- Makes two levers of 60 mm swing together, so that one motor moves both pairs of arms in a bag mixer.
- The levers' pins are 174.6 mm apart, centre to centre, and stay parallel. At mid-swing the line between them stands at 106° to the levers.
- On each pin sits a rod end with a male M8 right-hand thread. Measured from the pin's centre, a 4 mm lock nut lies from 20 to 24 mm and the thread ends at 42 mm.
- Swing ±30°, up to 60 times a minute.
- Load along the link: 90 N in use, 300 N in a jam, push and pull.
- The arms are 90 mm long. A length error may shift their ends by 1 mm at most.
- Dry, closed housing; one per machine, 40 a year.

Taking 24 mm off each end of 174.6 mm leaves a bar of 126.6 mm. It is sawn from aluminium hexagon, tapped M8 at both ends, tumbled and anodised.

Load does not set the size. Round the thread the section is about 120 mm², so 300 N gives 2.5 MPa. The 14 mm hexagon is chosen for 3 mm of wall outside the M8 thread, and because a spanner holds it while the lock nuts are tightened. The threads are 20 mm deep and take the 18 mm that each rod end brings.

A left-hand thread for fine setting isn't needed. A rod end can be turned by half turns, 0.625 mm each, so the length comes within 0.31 mm. At the worst end of the swing the link works on only 60 x sin 136° = 42 mm of lever, so the arms' ends shift by 0.31 x 90/42 = 0.7 mm.

The model, in CadQuery:

```python
"""Parallel link."""

from math import cos, radians, sin
import cadquery as cq

BAG_X = -50                         # the plane in which the bag hangs
PAIR_Z, PAIR_PITCH = 257, 144
MODULE = 1.5
TEETH = 34
GEAR_CENTRES = MODULE * TEETH
STAGGER = 2.75 * 360 / TEETH        # left rods stand higher; at this angle four like gears mesh on their keys
ROD_END_NUT = 20
LINK_AF = 14
LINK_INSET, LINK_THREAD = ROD_END_NUT + 4, 20
COARSE = {3: 0.5, 4: 0.7, 5: 0.8, 6: 1, 8: 1.25}


def polar(r, angle):
    return cq.Vector(r * cos(radians(angle)), r * sin(radians(angle)))


PAIRS = [cq.Vector(BAG_X, PAIR_Z + k * PAIR_PITCH) for k in (0, 1)]
PIVOTS = [p + polar(side * GEAR_CENTRES / 2, -STAGGER) for p in PAIRS for side in (-1, 1)]
LOWER_RIGHT, UPPER_LEFT = PIVOTS[1:3]       # the two shafts that the linkage drives
LINK_LENGTH = (UPPER_LEFT - LOWER_RIGHT).Length


def tapped_hole(body, face, size, depth):
    """A blind thread, with its core drilled three pitches deeper."""
    body = body.faces(face).workplane().hole(size, depth)
    return body.faces(face).workplane().hole(round(size - COARSE[size], 1), depth + 3 * COARSE[size])


LINK_BAR = LINK_LENGTH - 2 * LINK_INSET

bar = cq.Workplane("XY").polygon(6, LINK_AF / cos(radians(30))).extrude(LINK_BAR / 2, both=True)
for end in (">Z", "<Z"):
    bar = tapped_hole(bar, end, 8, LINK_THREAD)

result = bar
```
